The elbow of a powered prosthetic arm needs its axle. Put the datum on the elbow axis at mid-width, z to the back.

A knuckle fills z = −15.2 to 15.2. It has an 8 mm bore and turns with the axle; an M4 set screw presses on the axle at z = 0. Ball bearings of 8 mm bore and 7 mm width sit on both sides, their inner faces at z = ±15.5. The front seat is closed at z = −23.5, so the axle must go in from behind. Behind the rear bearing a fixed angle sensor stands round the axle, from z = 24.5 to 28.5; its rotor turns with the axle, and has a 4 mm D-shaped bore with the flat 1.5 mm from the axis.

The joint force reaches 350 N, shared by both bearings. The elbow swings 107 degrees. Indoor use, two a year.

Each bearing carries 175 N, centred 19 mm from mid-width. At worst the knuckle presses on the axle at mid-width alone, and bends it there with 175 × 19 = 3325 N mm. The set screw's flat leaves a section modulus of 46 mm³, so the stress is 72 MPa at most. Plain free-cutting steel is ample, and it turns easily.

The main diameter is 7.98 mm, so the axle slides through both bearings and the knuckle from behind. One cut makes both bearing seats, which keeps them in line. It runs from z = −23, half a millimetre short of the closed seat, to a shoulder at 23.5. From there a 4 mm end reaches 28.5 for the sensor.

Two flats are milled. One, 8 mm long at the middle, gives the set screw a face and keeps its burr below the sliding diameter, so the axle can come out again. The other, 1.5 mm from the axis, drives the rotor. The ends are chamfered to enter the bearings.

CAD program (CadQuery, mm):

```python
"""Elbow shaft."""

import cadquery as cq

SHAFT_PLAY = 0.02
CHEEK_Y = 15.5
BOSS_Y = 24
SENSOR_Y = BOSS_Y + 0.5
ELBOW_SHAFT_D, SENSOR_SHAFT_D, SHAFT_FLAT, SET_FLAT = 8, 4, 0.5, 8
ELBOW_SHAFT_Z = (-CHEEK_Y - 7.5, SENSOR_Y - 1, SENSOR_Y - 0.5, SENSOR_Y + 4)  # plain end, shoulder, start of the sensor's flat, far end


def flat(x, z, length):
    """Cutter for a flat at x, from z upwards."""
    return cq.Workplane("XY", origin=(x, 0, z)).box(r, 2 * r, length, centered=(False, True, False))


r, small = (ELBOW_SHAFT_D - SHAFT_PLAY) / 2, SENSOR_SHAFT_D / 2
front, shoulder, flat_start, end = ELBOW_SHAFT_Z

result = (
    cq.Workplane("XZ")
    .polyline([(0, front), (r - 0.5, front), (r, front + 0.5), (r, shoulder - 0.5), (r - 0.5, shoulder), (small, shoulder), (small, end - 0.3), (small - 0.3, end), (0, end)])
    .close()
    .revolve(360, (0, 0), (0, 1))
    .cut(flat(ELBOW_SHAFT_D / 2 - SHAFT_FLAT, -SET_FLAT / 2, SET_FLAT))  # for the set screw
    .cut(flat(small - SHAFT_FLAT, flat_start, end - flat_start))  # drives the sensor
)
```
